- Holds a bronze bush (25 × 30 × 35 mm) in a lifting carriage, which slides on a fixed 25 mm post.
- Datum: the carriage's top face. The plate is 26 mm thick; a hole up to 42 mm may be bored round the post. Four M5 threads lie on a 49 mm circle.
- The post's axis may be 0.5 mm off in any direction when the carriage is fitted.
- End stops: at the bottom, this part must land on the post's foot 55 mm below the datum. At the top, the bush's upper end, 15 mm below the datum, must meet a 29 mm washer on the post's end.
- A toothed ring turns 7 mm above the datum, to within 25 mm of the post's axis.
- Loads: 660 N sideways; 15 kN at most if the drive runs into the bottom stop, shared by three.
- 1,500 a year.

The stops fix the heights, so the housing hangs through the carriage: a 38 mm body ending 55 mm down, under a 59 mm flange on top. The flange is 5 mm thick and passes 2 mm under the toothed ring.

To take up the 0.5 mm error, the body floats in a 39 mm hole and the M5 screws have 6 mm holes. The housing finds the post first and is then screwed fast.

The bush is pressed in from above, onto a 5 mm lip. At the top stop the washer pushes the bush onto that lip, and the flange onto the carriage, so the press fit isn't relied on. Above the bush the bore opens to 31 mm, and the 29 mm washer can dip in. The post can then end lower than the housing's raised top.

Aluminium 6061-T6, turned from bar, is enough. The thinnest wall, above the bush, has about 380 mm², so 5 kN at the bottom stop gives 13 MPa. That force lifts the flange, and the four screws hold it with 1.25 kN each. The bush's seat is bored with the body held, to keep the two concentric.

The model, in CadQuery:

```python
"""Guide housing, flange up. z = 0 is its lower end; the datum, the carriage's top face, is at z = 55."""

import cadquery as cq

POST_D = 25
GUIDE_D, GUIDE_L, GUIDE_FLANGE_D, GUIDE_FLANGE_T, GUIDE_PCD, GUIDE_LIP, GUIDE_FLOAT, LINER_D, LINER_L = 38, 55, 59, 5, 49, 5, 0.5, 30, 35

GUIDE_TOP, LINER_TOP = GUIDE_L + GUIDE_FLANGE_T, GUIDE_LIP + LINER_L

flange = (
    cq.Workplane("XY", origin=(0, 0, GUIDE_L))
    .circle(GUIDE_FLANGE_D / 2)
    .extrude(GUIDE_FLANGE_T)
    .edges("%CIRCLE")
    .chamfer(0.5)
)

bore = (
    cq.Workplane("XZ")
    .polyline([
        (0, 0),
        (POST_D / 2 + 0.75, 0),
        (POST_D / 2 + 0.75, GUIDE_LIP),
        (LINER_D / 2, GUIDE_LIP),
        (LINER_D / 2, LINER_TOP),
        (LINER_D / 2 + 0.5, LINER_TOP + 2),
        (LINER_D / 2 + 0.5, GUIDE_TOP),
        (0, GUIDE_TOP),
    ])
    .close()
    .revolve(360, (0, 0, 0), (0, 1, 0))
)

piece = (
    cq.Workplane("XY")
    .circle(GUIDE_D / 2)
    .extrude(GUIDE_L)
    .faces("<Z")
    .edges()
    .chamfer(0.5)
    .union(flange)
    .cut(bore)
)

# The mouths of the bore
piece = piece.faces("<Z").edges(cq.selectors.RadiusNthSelector(0)).chamfer(0.5)
piece = piece.faces(">Z").edges(cq.selectors.RadiusNthSelector(0)).chamfer(0.5)

screws = (
    cq.Workplane("XY", origin=(0, 0, GUIDE_L))
    .polarArray(GUIDE_PCD / 2, 45, 360, 4)
    .circle((5 + 2 * GUIDE_FLOAT) / 2)
    .extrude(GUIDE_FLANGE_T)
)

result = piece.cut(screws)
```
